Each of a circuit breaker's three poles is closed by a rocker under the housing's deck. Two of these lugs hold the rocker's pivot pin, one on either side: six per breaker, 9000 a year.

Datum: x forward from the pole's axis, z from the floor. The 10 mm pin lies at x 74, z 87.5. The rocker is 8 mm thick and needs 0.5 mm of play on each side; the pin grips 17 mm over both lugs.

The deck's underside is at z 117. At x 92 the sheet bends upward, with a radius of 6 mm on the lug's side, into a wall that climbs forward at 72°.

With the breaker closed, the contact spring presses the rocker's rear end down with 3070 N, 74 mm from the pivot. Links press the front end down, 87 mm from it. This repeats for 10,000 operations, in a dusty and sometimes damp room.

Both ends of the rocker are pressed down, so the pivot carries their sum: 3070 N x (1 + 74/87) = 5.7 kN, or 2.8 kN a lug, pulling it away from the deck.

The lug is a flat S235 plate, laser-cut and welded in. The pin's grip and the rocker's play leave 4 mm for its thickness. The pin then bears on it with 2840 / (10 x 4) = 71 MPa, and 9 mm of metal lies under the hole, on the loaded side.

The pin sits only 18 mm behind the bend. The welded edge therefore runs 56 mm under the deck, round the bend with a matching 6 mm radius, and 44 mm up the sloping wall. That wall is steep and takes the pull nearly in its own plane, where the deck alone would be bent by it.

The outline narrows from this long edge to the rounded end round the pin.

CAD program (CadQuery, mm):

```python
"""Rocker lug, drawn flat: x is forward from the pole's axis, y is the height above the floor, and z = 0 is the middle of the plate's thickness."""

from math import atan2, cos, degrees, radians, sin, tan
import cadquery as cq

WALL = 3
SLOPE_X = 90
BACK_X = 140
DECK_Z = 120
KNEE_Z = 274
SLOPE = degrees(atan2(KNEE_Z - DECK_Z, BACK_X - SLOPE_X))
ROCKER_PIVOT = (74, 87.5)
LINK_T = 4
PIN_D = 10


def polar(r, angle, about=(0, 0)):
    return about[0] + r * cos(radians(angle)), about[1] + r * sin(radians(angle))


def on_slope(z, inward=0.0, along=0.0):
    """From the sloping wall's outside at height z: so far into the housing, and so far up the slope."""
    return polar(along, SLOPE, polar(inward, SLOPE - 90, (SLOPE_X + (z - DECK_Z) / tan(radians(SLOPE)), z)))


DECK_CORNER = on_slope(DECK_Z, WALL, -WALL * tan(radians(SLOPE / 2)))  # on the lug's side of the bent sheet

x, z = ROCKER_PIVOT
under = DECK_Z - WALL
result = (
    cq.Workplane("XY")
    .polyline([(36, under), (36, under - 8), (x - 14, z - 14), (x + 14, z - 14), on_slope(160, 12), on_slope(160, WALL), DECK_CORNER])
    .close()
    .extrude(LINK_T / 2, both=True)
    .edges("|Z").edges("<Y").fillet(12)
    .edges("|Z").edges(cq.selectors.NearestToPointSelector((*DECK_CORNER, 0))).fillet(2 * WALL)
    .faces(">Z").workplane(origin=(*ROCKER_PIVOT, 0))
    .hole(PIN_D)
)
```
